Rain and dust must stay out of a vehicle's hull where its hinged lid meets the tub. With the lid latched, two flat aluminium rims face each other 7 mm apart. Seen from above, the tub's wall line runs from the middle of the nose through these points, in mm: (0, 0), (199, 0), (492.5, 406.5), (492.5, 1582.7) and (0, 1582.7); the other half is its mirror image. The rims overlap from this line to 20 mm inside it. Welded sheet is not quite flat, so the gap varies. Each half of the rim gets one piece, which makes six a year.

The gap varies, so the seal must be soft and start out well thicker than 7 mm. I choose closed-cell foam, which does not soak up rain, 10 mm thick: the lid squeezes it by 3 mm, or 30 percent, and it still touches where the rims stand a millimetre or two further apart.

The strip is 14 mm wide and lies from 3 to 17 mm inside the wall line, within the overlap all round. It is cut by laser in one piece with its corners, so the only joints are the two butts on the centre line. Both faces are alike, and the same cut turned over fits the other side. It is glued to the tub's rim.

How hard the foam pushes back on the latches, and whether it seals at the widest gap, has to be tested on the first lid.

The part in FreeCAD (millimetres):

```python
"""Lid seal. The middle of the nose, the brief's (0, 0), lies at (0, -144.5) here; z = 0 is halfway through the foam."""

import math
import FreeCAD as App
import Part
from FreeCAD import Vector

cos = lambda degrees: math.cos(math.radians(degrees))
tan = lambda degrees: math.tan(math.radians(degrees))
Z = Vector(0, 0, 1)
TUBE = 25
TOP_Z = 483.5
RAIL_END = 890
TAIL_RISE = 20
MOUNT_T = 4
MOUNT_H = 20
TUB_T = 2
TUB_NOSE_X, TUB_NOSE_Y, TUB_X, TUB_BOW_Y = 199, -144.5, 492.5, 262
TUB_TOP = 724
FLOOR_Z = TOP_Z + TUBE / 2 + MOUNT_T + MOUNT_H  # underside
KINK_Y = RAIL_END - (FLOOR_Z - TOP_Z) * tan(TAIL_RISE / 2)
TUB_END = KINK_Y + (TUB_TOP - FLOOR_Z - TUB_T / cos(TAIL_RISE)) / tan(TAIL_RISE)
SEAL_STRIP = (14, 10)


def beside(points, distance):
    """An open line of points, moved to its left."""
    line = [Vector(p[0], p[1], 0) for p in points]
    lefts = [Z.cross((b - a).normalize()) for a, b in zip(line, line[1:])]
    moved = [p + (a + b) * (distance / (1 + a.dot(b))) for p, a, b in zip(line, [lefts[0], *lefts], [*lefts, lefts[-1]])]
    return [(p.x, p.y) for p in moved]


def half_frame(edge, width):
    """Half of a flat frame, from its outer edge."""
    return [*edge, *beside(edge, width)[::-1]]


TUB_EDGE = [(0, TUB_NOSE_Y), (TUB_NOSE_X, TUB_NOSE_Y), (TUB_X, TUB_BOW_Y), (TUB_X, TUB_END), (0, TUB_END)]
corners = half_frame(beside(TUB_EDGE, 3), SEAL_STRIP[0])
t = SEAL_STRIP[1]

outline = Part.makePolygon([Vector(x, y, -t / 2) for x, y in [*corners, corners[0]]])
result = Part.Face(outline).extrude(Vector(0, 0, t))
Part.show(result)
```
